A gantry's cross beam carries a carriage on its front. Datum: centre of the guide rails' mounting face; x along the beam, y to the rear, z up; mm.

- Guide rails: 15 wide, 640 long, at z ±50, with eleven M4 screws 60 apart. One needs a straight shoulder
- Ball screw: axis at y 4, z 0. Its bearing blocks are 60 wide and seat at y 36, with M5 at x 282, 314, -323 and -341, z ±23, and 4 mm pins at x 298, z ±23, and x -332, z ±11
- Feet below, at z -67: M5 at x ±317, ±347 and ±377, 5 mm pins at x ±332, all at y 14 and 66
- Front cover: M5 at x ±370, z ±50
- A cable carrier and two switches sit on top: M4 at x -65, y 42 and 64 for the carrier, M3 at x ±228.5 and ±247.5, y 14 for the switches
- Protective earth terminal on the rear, on bare metal: M5 at x 300, z 50
- Load: 18 kg carriage, feet 710 apart; sag under 0.01
- Low moving mass
- 300 a year

Rails and screw must be parallel, so I want all their seats on one piece, cut in one clamping. A 6063-T6 extrusion brings the shape close and stays light.

The section is 134 mm high and 80 mm deep. A channel 66 mm wide and 36 mm deep takes the bearing blocks between the rails. Three closed chambers lie around it. The walls that hold rails, bearing blocks and feet are 8 mm thick, and the rear is 6 mm.

The second moment of area is about 8.0 x 10⁶ mm⁴. The carriage's sag is 177 x 710³/(48 x 69,000 x 8.0 x 10⁶) = 0.002 mm. The beam weighs about 8 kg at 770 mm.

Both rail seats, a 2.5 mm ledge under the lower rail and the channel's floor are milled together. The underside follows in a second clamping, then the holes are drilled in a jig. Anodising finishes it. The layer insulates, so the earth terminal's hole and a spot 15 mm across round it are masked and stay bare.

The part in CadQuery (millimetres):

```python
"""Bridge beam."""

import cadquery as cq

SIDES = (-1, 1)


def pair(u, v=0):
    return [(-u, v), (u, v)]


def four(u, v, about=(0, 0)):
    return [(about[0] + a * u, about[1] + b * v) for a in SIDES for b in SIDES]


def row(count, pitch, about=0):
    return [about + (k - (count - 1) / 2) * pitch for k in range(count)]


PLATE_6 = 6.35
PLATE_10 = 9.53
LEAD_IN = 0.5
DOWEL_PRESS = 0.02  # holes are reamed under size for a dowel
HEAD_X = 115
NOZZLE_Y = -330
X_RANGE = (-235 - HEAD_X, 235 - HEAD_X)
X_OVERRUN = 9
X_GUIDE = dict(w=15, count=11, pitch=60, screw=4, height=28)
X_LEDGE = 2.5
X_DRIVE = dict(travel=X_RANGE, nut_l=60, bumper=(30, 21, 16), support=36)
AXIS_H = 32
HOUSING_BOLTS, HOUSING_DOWELS = four(23, 16, (0, 44)), pair(23, 44)
RETAINER_T = 6
SUPPORT_BOLT = 23
SUPPORT_PITCH = 18
SUPPORT_DOWEL = 11


def nut_nose(drive):
    return -RETAINER_T - drive["bumper"][2] - drive["travel"][1]


def support_face(drive):
    return nut_nose(drive) + drive["travel"][0] - drive["nut_l"] - drive["bumper"][2]


def support_bolts(drive):
    middle = support_face(drive) - drive["support"] / 2
    return [p for along in row(drive["support"] // SUPPORT_PITCH, SUPPORT_PITCH, middle) for p in pair(SUPPORT_BOLT, along)]


def support_dowels(drive):
    return pair(SUPPORT_DOWEL, support_face(drive) - drive["support"] / 2)


def drive_dowels(drive):
    """Two under the housing and two under the end support, reamed in one jig, set both ends of a screw in line."""
    return HOUSING_DOWELS + support_dowels(drive)


VALVE = 26
LIFT_BODY = 20
LIFT_TABLE = 10
HEAD_PLATE_Y = NOZZLE_Y + VALVE / 2 + PLATE_6 + LIFT_TABLE + LIFT_BODY
SLIDER_FRONT = 36
Z_SCREW_Y = HEAD_PLATE_Y + PLATE_10 + SLIDER_FRONT
Z_BASE_T = 12
Z_BASE_Y = Z_SCREW_Y + AXIS_H
BEAM_H = 134
BEAM_D = 80
BEAM_L = 770
BEAM_WALL = (8, 6)
CHANNEL = (66, 36)
SADDLE_T = 28
SADDLE_Y = Z_BASE_Y + Z_BASE_T
BEAM_Y = SADDLE_Y + SADDLE_T + X_GUIDE["height"]
X_RAIL_Z, X_HOUSING_X = 50, 254
X_COVER_SCREWS = four(370, 50)
SENSOR_HOLES = 9.5
X_SENSOR_Y = 14
FLAG = (24, 69, 8.5)
FOOT_BOLT_X, FOOT_BOLT_Y = row(3, 30, -8), 26  # outward from RISER_X, where each foot is supported; the screws keep the bridge square, which is driven at one end
FOOT_BOLTS = [(u, side * FOOT_BOLT_Y) for u in FOOT_BOLT_X for side in SIDES]
FOOT_DOWELS = [(sum(FOOT_BOLT_X[:2]) / 2, side * FOOT_BOLT_Y) for side in SIDES]
CARRIER_LINK = 35
CARRIER_HOLES = (35, 11)
X_CARRIER, X_CARRIER_Y = dict(loop=-170, low=2), BEAM_Y + 53  # where the loop begins, and the links of its lower run
RISER_X = 355
BEAM_EARTH = (300, 50)


def carrier_holes(start=0, links=0):
    """The screws of the end bracket that follows so many links, as (along, across)."""
    return [(start + links * CARRIER_LINK + CARRIER_HOLES[0], side * CARRIER_HOLES[1]) for side in SIDES]


X_SENSOR_X = [HEAD_X + end + side * (FLAG[0] / 2 - X_OVERRUN) for side, end in zip(SIDES, X_RANGE)]


def beam_section():
    """Outline and voids, as (y, z) from the middle of the rail face."""
    h, c, (thick, thin), ledge = BEAM_H / 2, CHANNEL[0] / 2, BEAM_WALL, -X_RAIL_Z - X_GUIDE["w"] / 2
    outline = [(-X_LEDGE, -h), (BEAM_D, -h), (BEAM_D, h), (0, h), (0, c), (CHANNEL[1], c), (CHANNEL[1], -c), (0, -c), (0, ledge), (-X_LEDGE, ledge)]
    boxes = [(thick, c + thin, h - thick), (thick, thick - h, -c - thin), (CHANNEL[1] + thick, -c, c)]
    return outline, [[(y, z0), (BEAM_D - thin, z0), (BEAM_D - thin, z1), (y, z1)] for y, z0, z1 in boxes]


outline, voids = beam_section()
wall = BEAM_WALL[0]

front = cq.Workplane("XZ")
channel = cq.Workplane("XZ", origin=(X_HOUSING_X, CHANNEL[1], 0))
back = cq.Workplane("ZX", origin=(0, BEAM_D, 0))
top = cq.Workplane("XY", origin=(0, 0, BEAM_H / 2))
underside = cq.Workplane(cq.Plane(origin=(0, BEAM_D / 2, -BEAM_H / 2), xDir=(1, 0, 0), normal=(0, 0, -1)))


def in_channel(points):
    return [(v, u) for u, v in points]


def on_feet(points):
    return [(side * (RISER_X + u), v) for side in SIDES for u, v in points]


beam = cq.Workplane("YZ").polyline(outline).close().extrude(BEAM_L / 2, both=True)
for void in voids:
    beam = beam.cut(cq.Workplane("YZ").polyline(void).close().extrude(BEAM_L / 2, both=True))

channel_dowel, foot_dowel = 4 - DOWEL_PRESS, 5 - DOWEL_PRESS
beam = (
    beam
    .copyWorkplane(front)
    .pushPoints([(x, side * X_RAIL_Z) for x in row(X_GUIDE["count"], X_GUIDE["pitch"]) for side in SIDES])
    .hole(X_GUIDE["screw"], wall)
    .copyWorkplane(front)
    .pushPoints(X_COVER_SCREWS)
    .hole(5, wall)
    .copyWorkplane(channel)
    .pushPoints(in_channel(HOUSING_BOLTS + support_bolts(X_DRIVE)))
    .hole(5, wall)
    .copyWorkplane(underside)
    .pushPoints(on_feet(FOOT_BOLTS))
    .hole(5, wall)
    .copyWorkplane(channel)
    .pushPoints(in_channel(drive_dowels(X_DRIVE)))
    .cskHole(channel_dowel, channel_dowel + 2 * LEAD_IN, 90, wall)
    .copyWorkplane(underside)
    .pushPoints(on_feet(FOOT_DOWELS))
    .cskHole(foot_dowel, foot_dowel + 2 * LEAD_IN, 90, wall)
    .copyWorkplane(back)
    .pushPoints([BEAM_EARTH[::-1]])
    .hole(5, BEAM_WALL[1])
    .copyWorkplane(top)
    .pushPoints([(x + side * SENSOR_HOLES, X_SENSOR_Y) for x in X_SENSOR_X for side in SIDES])
    .hole(3, wall)
    .copyWorkplane(top)
    .pushPoints([(u, X_CARRIER_Y - BEAM_Y + v) for u, v in carrier_holes(X_CARRIER["loop"], X_CARRIER["low"])])
    .hole(4, wall)
)

result = beam
```
